This is the lower half of a robot car's battery box, 3,000 a year. Datum: middle of its underside, x forward, y left.

- Two cells, 18.4 × 68.5 mm, lie side by side in opposite directions. The plus button is 6.6 mm wide and 1.2 long. A spring, 7 mm long when fitted, pushes each with 8.5 N. A reversed cell must not connect.
- Four contacts, 10 mm wide, clip over a 1.4 mm wall.
- The lid forms the top and both sides: 44 wide, 25 high, 106.5 long. At each end it has a catch 11.4 wide, 19.5 to 21.8 up, reaching x = ±54.2. Its right side has notches 6.5 high at the circuit board's two screws, the rear one open to the lid's end.
- Rear end: M8 charging socket with flats 7.3 apart, 17 deep, 10.5 up. Front end: 13 mm switch, glued on outside, 8.5 up, pressed with 20 N.
- A circuit board stands outside, its back at y = -23.8, with screws at x = -50 and -14, 3.5 up.
- The box stands on 3 mm foam pads on a deck whose rear edge is at x = -44. Two 1.2 mm leads leave downward behind that edge.

With the lid forming the sides, the case is a floor with two end walls, 110 mm long. That leaves about 23 mm between the rear contacts and the end wall for the charging socket.

Two partitions carry the contacts. The springs press each with 17 N for good, which alone would put about 10 MPa at its root and let ABS creep. A divider between the cells therefore ties the partitions together.

Shoulders stand 0.6 mm proud of the contacts. A cell's 1.2 mm button reaches past them; its flat end does not. Plus and minus signs mark the floor, and two rails carry each cell.

Curbs 6 mm high locate the lid. Two lugs reach out under its edge for the board's screws, each with a post that backs the board.

Injection moulding suits all these ribs. A slide at each end forms the catch window, the rear one also the socket's flatted hole. The 1.7 mm screw pilots lie crosswise and are drilled.

The rear lug is joined to the end wall over its full height. A slot between them would be 6 mm high and only 0.16 mm wide at the bottom, and steel that thin would break in the mould. The lid's rear notch, 6.5 mm high and open to the lid's end, clears the joint by 0.5 mm.

CAD program (CadQuery, mm):

```python
"""Battery case."""

from math import radians, sqrt, tan
import cadquery as cq

SIDES = (-1, 1)  # right, left
ENDS = (-1, 1)  # rear, front
DRAFT, SHUT_OFF = 0.6, 3  # degrees; the second where a mould's halves meet along an edge
WHEEL_D = 65
AXLE_Z = WHEEL_D / 2
GEARBOX_H = 10
DECK_T = 5
LOWER_Z = AXLE_Z + GEARBOX_H / 2
LOWER_TOP = LOWER_Z + DECK_T
BOX_L, BOX_W, BOX_H, BOX_WALL, BOX_R, BOX_X = 110, 44, 25, 1.5, 1, 29
SEAM_GAP = 0.25
WINDOW_W = 12
WINDOW_Z = 19.3
WINDOW_H = 2.7
LEAD_HOLE, LEAD_HOLES = 3.5, [(-46, side * 13.5) for side in SIDES]  # in the floor, for the minus and the plus lead
CELL_D, CELL_L, CELL_Y, CELL_Z = 18.4, 68.5, 10.5, 12.2  # two 18650 cells with their protection boards
RIB_T = 1.2
RAIL_GAP = 7
CURB_H, INSIDE_R, ROOT_R = 6, 0.8, 0.6
CLIP_T = 0.4
CLIP_W = 10
CLIP_GAP = 1.4
CLIP_R = 0.4
CLIP_LONG = 10
CLIP_FACE, CLIP_PLAY = CLIP_GAP / 2 + CLIP_T, 0.3
SHOULDER_H = 0.6  # before a contact's face: a cell's button reaches past it, its flat end does not
SPRING_L = 7
BAY_L, FRONT_PARTITION, PARTITION_H = CELL_L + SPRING_L, 48.5, CELL_Z + CLIP_LONG / 2
BAY_X = FRONT_PARTITION - CLIP_FACE - BAY_L / 2
PARTITIONS = {end: BAY_X + end * (BAY_L / 2 + CLIP_FACE) for end in ENDS}
MARK_SIZE, MARK_FROM_END = (4, 1, 0.4), 10  # plus and minus signs on the floor
LUG_W, LUG_L, LUG_H, BACKING_H, BOARD_PILOT = 4.4, 6.3, 6, 14.5, 1.7  # for the regulator board and its tapping screws
JACK_Z = 10.5
JACK_NECK = 8
JACK_FLATS = 7.3
BOX_PAD = (26, 12, 3)
BOX_Z = LOWER_TOP + BOX_PAD[2]
REGULATOR_AT = (-0.5, -23.8, 56)
REGULATOR_HOLES = [(-20.5, -7), (15.5, -7)]
BOARD_LUGS = [(REGULATOR_AT[0] + x - BOX_X, REGULATOR_AT[1], REGULATOR_AT[2] + y - BOX_Z) for x, y in REGULATOR_HOLES]


def flatted(diameter, across):
    return cq.Sketch().circle(diameter / 2).rect(2 * diameter, across, mode="i")


JACK_FACE = cq.Plane(origin=(-BOX_L / 2, 0, JACK_Z), xDir=(0, 0, 1), normal=(-1, 0, 0))
LID_L = BOX_L - 2 * BOX_WALL - 2 * SEAM_GAP
CATCH_Z = WINDOW_Z + WINDOW_H - 0.2
FLOOR_W = BOX_W - 2 * BOX_WALL - 2 * SEAM_GAP
PARTITION_W = FLOOR_W - 2 * RIB_T - 0.4


def drafted_bar(length, width, height):
    """Lies along x and stands on z = 0, with draft on its sides; width is at its foot."""
    foot, tip = width / 2, width / 2 - height * tan(radians(DRAFT))
    return (
        cq.Workplane("YZ", origin=(-length / 2, 0, 0))
        .polyline([(-foot, 0), (foot, 0), (tip, height), (-tip, height)])
        .close()
        .extrude(length)
    )


def rib(length, thickness, height, root=ROOT_R):
    """Lies along y and stands on z = 0, with draft and rounded roots; thickness is at its tip."""
    tip = thickness / 2
    foot = tip + height * tan(radians(DRAFT))
    base = foot + root + 0.1
    blade = (
        cq.Workplane("XZ", origin=(0, length / 2, 0))
        .polyline([
            (-base, -0.5), (base, -0.5), (base, 0), (foot, 0),
            (tip, height), (-tip, height), (-foot, 0), (-base, 0),
        ])
        .close()
        .extrude(length)
        .edges(cq.selectors.BoxSelector((-foot - 0.01, -1, -0.01), (foot + 0.01, 1, 0.01)))
        .fillet(root)
    )
    ends = cq.Workplane("XY", origin=(0, 0, -0.5)).rect(BOX_W, length).extrude(height + 0.5, taper=DRAFT)
    return blade.intersect(ends)


def skirt(gap=0.0):
    """The lid's room from the side, with a gap at each end: below the catches its ends lean in."""
    top, bottom = LID_L / 2 + gap, LID_L / 2 + gap - CATCH_Z * tan(radians(SHUT_OFF))
    return (
        cq.Workplane("XZ", origin=(0, BOX_W, 0))
        .polyline([(-bottom, 0), (bottom, 0), (top, CATCH_Z), (top, BOX_H + 1), (-top, BOX_H + 1), (-top, CATCH_Z)])
        .close()
        .extrude(2 * BOX_W)
    )


def partition():
    """Carries two contacts, each between two shoulders."""
    wall = (
        rib(PARTITION_W + 1, CLIP_GAP, PARTITION_H - BOX_WALL, INSIDE_R)
        .faces(">Z").edges("|Y")
        .fillet(CLIP_R + 0.1)
    )
    pitch = CLIP_W + CLIP_PLAY + RIB_T
    shoulders = (
        cq.Workplane("XY")
        .pushPoints([(0, side * CELL_Y + edge * pitch / 2) for side in SIDES for edge in (-1, 1)])
        .rect(CLIP_FACE + SHOULDER_H + (CELL_Z - BOX_WALL) * tan(radians(DRAFT)), RIB_T + 0.2, centered=(False, True))
        .extrude(PARTITION_H - BOX_WALL - 1, taper=DRAFT)
    )
    return wall.union(shoulders)


def board_lug():
    """Reaches out under the lid's skirt and takes a screw of the regulator board, with a post that backs the board. The origin is under the board's back.."""
    lean = BOARD_LUGS[0][2] * tan(radians(DRAFT))
    lug = cq.Workplane("XY")
    for width, length, height in ((LUG_W, LUG_L, LUG_H), (2 * RIB_T, BOX_WALL, BACKING_H)):
        lug = lug.union(
            cq.Workplane("XY", origin=(0, -lean, 0))
            .rect(width, length, centered=(True, False))
            .extrude(height, taper=DRAFT)
        )
    return lug


def case_room():
    """Between the end walls and the curbs."""
    return (
        cq.Workplane("YX", origin=(0, 0, BOX_H))
        .rect(FLOOR_W - 2 * RIB_T + 2 * (BOX_H - CURB_H) * tan(radians(DRAFT)), BOX_L - 2 * BOX_WALL)
        .extrude(BOX_H - BOX_WALL, taper=DRAFT)
        .edges("not >Z")
        .fillet(INSIDE_R)
    )


def moulded_case():
    """A floor with two end walls; the lid forms the top and both sides."""
    # for the lid: over the curbs, and beside them down past the floor
    opening = (
        cq.Workplane("XY")
        .box(2 * BOX_L, 2 * BOX_W, BOX_H, centered=(True, True, False))
        .cut(drafted_bar(2 * BOX_L, FLOOR_W, CURB_H))
        .intersect(skirt(SEAM_GAP))
    )
    # the case stays solid from the rear lug to the end wall: a slot there would be 0.16 wide
    opening = opening.cut(
        cq.Workplane("XY", origin=(BOARD_LUGS[0][0] - LUG_W, -BOX_W, 0)).box(LUG_W, BOX_W, LUG_H, centered=False)
    )

    case = drafted_bar(BOX_L, BOX_W, BOX_H).edges("not <Z").fillet(BOX_R)
    case = case.cut(case_room()).cut(opening)
    for end in ENDS:  # windows for the lid's catches
        case = case.cut(
            cq.Workplane("XY", origin=(end * BOX_L / 2, 0, WINDOW_Z))
            .box(4 * BOX_WALL, WINDOW_W, WINDOW_H, centered=(True, True, False))
        )
    # the socket's flats keep it from turning
    case = case.cut(
        cq.Workplane(JACK_FACE).placeSketch(flatted(JACK_NECK + 0.2, JACK_FLATS + 0.2)).extrude(-2 * BOX_WALL)
    )
    case = case.cut(cq.Workplane("XY").pushPoints(LEAD_HOLES).circle(LEAD_HOLE / 2).extrude(BOX_WALL))

    case = case.union(partition().translate((PARTITIONS[-1], 0, BOX_WALL)))
    case = case.union(partition().rotate((0, 0, 0), (0, 0, 1), 180).translate((PARTITIONS[1], 0, BOX_WALL)))
    # a divider ties the partitions together against the springs
    divider = rib(PARTITIONS[1] - PARTITIONS[-1], BOX_WALL - 0.1, CELL_Z, INSIDE_R).rotate((0, 0, 0), (0, 0, 1), 90)
    case = case.union(divider.translate((BAY_X, 0, BOX_WALL)))
    # each cell lies on two rails
    rail = rib(CELL_L, RIB_T, CELL_Z - sqrt(CELL_D ** 2 - RAIL_GAP ** 2) / 2 - BOX_WALL).rotate((0, 0, 0), (0, 0, 1), 90)
    for side in SIDES:
        for edge in (-1, 1):
            case = case.union(rail.translate((BAY_X, side * CELL_Y + edge * (RAIL_GAP + RIB_T) / 2, BOX_WALL)))

    mark = cq.Workplane("XY").box(*MARK_SIZE, centered=(True, True, False))
    for end in ENDS:  # polarity: the right cell's plus is in front, the left one's behind
        x = BAY_X + end * (BAY_L / 2 - MARK_FROM_END)
        for side in SIDES:
            case = case.union(mark.translate((x, side * CELL_Y, BOX_WALL)))
        case = case.union(mark.rotate((0, 0, 0), (0, 0, 1), 90).translate((x, -end * CELL_Y, BOX_WALL)))
    for x, y, _ in BOARD_LUGS:
        case = case.union(board_lug().translate((x, y, 0)))
    return case


case = moulded_case()
for x, y, z in BOARD_LUGS:  # drilled pilots
    case = case.cut(
        cq.Workplane("XZ", origin=(x, y + LUG_L + 0.5, z)).circle(BOARD_PILOT / 2).extrude(2 * LUG_L + 1)
    )

result = case
```
